A towed drum turns on two of these, one clamped to each end of its axle by an M10 bolt with a 16 mm hexagon head, tightened to 20 N·m. Measured outward from the washer face on which it seats, an acetal bearing of 14 mm bore runs on it from 1 to 22 mm, and the bearing's steel housing, with a 15 mm lip, ends at 27.5 mm; the bolt's head must stay clear of that housing in normal running. The bearing runs dry at up to 141 rpm in wet, dirty surroundings with 0.2 to 0.6 mm of play and brings 500 N across the axis, and the yearly need is 20,000.

The bolt must tighten on this piece and not on the bearing, so it is longer than the housing: 34 mm, which leaves 6.5 mm to the bolt's head. An outside diameter of 13.7 mm gives 0.3 mm of play, a little less once the bearing is pressed in.

The 10.6 mm bore passes the bolt and, with its 0.3 mm chamfer, clears the fillet under the head. That leaves a thin wall. At 20 N·m the bolt pulls with about 10 kN, and the chamfered end faces have only 36 mm², so they see 275 MPa. Mild steel would yield. I choose 23MnB4, which can be cold formed from a slug and then hardened, here to about 34 HRC. At 20,000 a year forming wastes less steel than boring bar. Zinc plating protects it from the wet.

The part in CadQuery (millimetres):

```python
"""Journal sleeve. The axle bolt tightens on this sleeve, so it cannot pinch the bearing.

Z points outward from 0 at the end under the bolt's head; the end on the washer face is at z = -34.
"""

import cadquery as cq

BEARING_BORE = 14
BEARING_PLAY = 0.3
JOURNAL_D, JOURNAL_L = BEARING_BORE - BEARING_PLAY, 34
JOURNAL_BORE, CHAMFER = 10.6, 0.3  # the mouth clears the fillet under the bolt's head

result = (
    cq.Workplane("XY")
    .circle(JOURNAL_D / 2)
    .circle(JOURNAL_BORE / 2)
    .extrude(-JOURNAL_L)
    .edges("%CIRCLE")
    .chamfer(CHAMFER)
)
```
